A ceramic igniter hangs beside a moxa stick and would break if the burner cup were pushed up crookedly. It needs protection that also guides the cup.

Datum: the stick's axis, with heights measured down from the baffle that igniter and chimney hang from.
- Igniter: a 5 mm rod 28 mm from the axis, with a 9 mm collar at the top. At 79 mm down it bends toward the stick and ends 16 mm from the axis; its lowest point is at 81.5 mm. It is fitted sideways from the stick's side.
- Stick: 30 mm in diameter, its ember at 82 mm.
- Burn tube: 33 mm bore, 35 mm outside. It carries the stick and rises with the cup, and has a 70 degree gap on the igniter's side along its whole length.
- Chimney: radius 35.5 mm inside.

Assume a push of 50 N at the lower end. The ember is at 600 °C, and the igniter, of 40 W, glows at 900 °C. 1,500 a year.

The igniter needs a wall behind it, one on each side and a floor under its tip, and must stay open toward the stick so that it can slide in. That is a channel with a toe: one laser-cut blank of 1.5 mm 304, bent and then welded to the baffle. 304 stands about 870 °C when heated on and off. The guard stays cooler: at that heat its outside alone would radiate over 200 W, and the igniter has 40 W.

- The channel is 18 mm wide. The burn tube's gap is 18.9 mm at its bore, so the flanks key the tube with under 0.5 mm a side throughout the stroke.
- The flanks are 20.7 mm deep. They end just inside the tube's bore and keep the stick off the igniter.
- The channel is 82 mm long at its back, and its flanks run on to 83.3 mm. Below it a toe, 10 mm wide at its bend and 18 mm beyond, turns in under the igniter with 2 mm of air and reaches as far as its tip. A crooked cup meets the toe first.
- The flanks' lower corners are chamfered to lead the tube in.

A sideways push of 50 N at 85 mm makes about 15 MPa at the root. Straight up on the tip of a toe that only its 10 mm bend holds, 50 N makes about 230 MPa at the bend. That is about the yield of cold 304, but at 600 °C only about 100 MPa of it is left: such a toe bends when hot, and can break the igniter 2 mm above it. So the toe is as wide as the channel beyond its bend, and the flanks end 0.2 mm above it, which leaves room to bend the blank. Pushed up, the toe gives those 0.2 mm, and may keep them, then bears on the flanks' ends with 1.8 mm of air left. There it spans 16.5 mm from flank to flank: 50 N in the middle, carried by no more than the last 8 mm of the toe, makes about 70 MPa. That is under the hot yield; it is still to be tested hot.

The model, in CadQuery:

```python
"""Igniter guard. Its toe meets the cup first and bears on the flanks' ends, and its flanks key the burn tube's gap for the whole stroke and keep the stick off the igniter. Its back lies on z = 0, 34.3 from the stick's axis; z runs toward the stick, and y down from the baffle."""

import cadquery as cq

GUARD = (18, 20.7, 82)
GUARD_T = 1.5
GUARD_TOE = (10, 18.3)  # wide at its bend, and deep; beyond the bend it is as wide as the channel
TOE_GAP = 0.2  # from the flanks' ends to the toe: room to bend the blank, closed by a push on the toe

(wide, deep, long), (toe, reach), t = GUARD, GUARD_TOE, GUARD_T
bend, flank = 2 * t, long + t - TOE_GAP
on_back = (True, False, False)

channel = (
    cq.Workplane("XY")
    .box(wide, flank, deep, centered=on_back)
    .edges("|Y and <Z")
    .fillet(bend)
)
inside = (
    cq.Workplane("XY", origin=(0, 0, t))
    .box(wide - 2 * t, flank, deep, centered=on_back)
    .edges("|Y and <Z")
    .fillet(t)
)
guard = channel.cut(inside).edges("|X and >Z and >Y").chamfer(t)

# the back and its bends end here; only the flanks run on to the toe
guard = guard.cut(cq.Workplane("XY", origin=(0, long + t / 2, 0)).box(2 * wide, t, 3 * bend))

toe_bend = (
    cq.Workplane("XZ", origin=(0, long, 0))
    .moveTo(0, t / 2)
    .rect(toe, t)
    .revolve(90, (0, bend, 0), (1, bend, 0))
)
toe_plate = (
    cq.Workplane("XY", origin=(0, long + t, bend))
    .box(wide, t, reach - bend, centered=on_back)
    .edges("|Y and >Z")
    .chamfer(t)
)

result = guard.union(toe_bend).union(toe_plate)
```
